A teaching robot picks up blocks, cups and light plastic parts with two of these fingers, which close on each other.

- Each finger hangs on two pivots. Take the crank's pivot as the origin, x toward the tip and y away from the object. The guide's pivot is at x = -6, y = 25.5.
- Sleeves 5.4 mm across, for eyes 5 mm thick, turn in the finger at both pivots.
- The same part serves left and right, turned over.
- Grip at the tip: about 2.3 N in use, 3.4 N at the servo's stall.
- Light or soft objects should be touched gently before the full force comes on.
- The tip reaches 65 to 70 mm from the origin.
- 20,000 a year; no grease at the pivots.

A stiff finger would put its full force on an object at once. This one ends in two prongs in one plane. The inner is about 1.7 mm thick and 49 mm long; the outer, behind it, is about 4.4 mm thick.

With a stiffness of 1.2 GPa for moist nylon, the inner prong bends at 3 × 1200 × 2.05 / 49³ = 0.06 N/mm. The gap at the tip is about 7 mm, so some 0.4 N closes it. Beyond that the stiff prong takes the load, up to the full 3.4 N. The strain at the root is 1.5 × 1.7 × 6.8 / 49² = 0.7%, which is low for nylon.

The profile is a plain 5 mm thickness, the same on both faces, so turning it over gives the other hand. The eyes have 5.6 mm holes in 10.6 mm knuckles.

PA6 flexes and runs dry. The gate is at the tail, and the melt runs out along the prongs. Its weakness is a smooth surface, which holds slick plastic poorly.

CAD program (CadQuery, mm):

```python
"""Finger. The crank's pivot is the origin and +y is outward: a springy prong grips, a stiff one backs it up."""

import cadquery as cq

FINGER_T = 5
PIVOT_PLAY = 0.2
SLEEVE_D = 5.4
EYE_HOLE = SLEEVE_D + PIVOT_PLAY
FINGER_TAIL = (-6, 25.5)
KNUCKLE_R = 5.3

knuckles = (
    cq.Workplane("XY")
    .pushPoints([(0, 0), FINGER_TAIL])
    .circle(KNUCKLE_R)
    .extrude(FINGER_T / 2)
)

finger = (
    cq.Workplane("XY")
    .moveTo(1.5, -4.6)
    .spline([(9, -1.4), (17, 1.6), (27, 3.2), (45, 2.7), (66, 1.8)], includeCurrent=True)
    .threePointArc((67, 2.7), (66, 3.6))
    .spline([(45, 4.4), (27, 4.9), (18, 4.2)], includeCurrent=True)
    .threePointArc((16, 6), (18, 8))
    .spline([(27, 7.9), (46, 8), (66.5, 10.4)], includeCurrent=True)
    .threePointArc((67.8, 11.9), (66.3, 13.2))
    .spline([(46, 12.4), (28, 12.3), (17, 15), (11, 13.6), (8, 11.6)], includeCurrent=True)
    .threePointArc((5.6, 11.5), (4, 13.4))
    .lineTo(FINGER_TAIL[0] + 4.4, FINGER_TAIL[1] + 1.8)
    .lineTo(FINGER_TAIL[0] - 4.6, FINGER_TAIL[1] - 1)
    .lineTo(-4.6, -1)
    .close()
    .extrude(FINGER_T / 2)
    .union(knuckles)
    .mirror("XY", union=True)
    .faces(">Z")
    .workplane(origin=(0, 0, 0))
    .pushPoints([(0, 0), FINGER_TAIL])
    .hole(EYE_HOLE)
)

result = finger
```
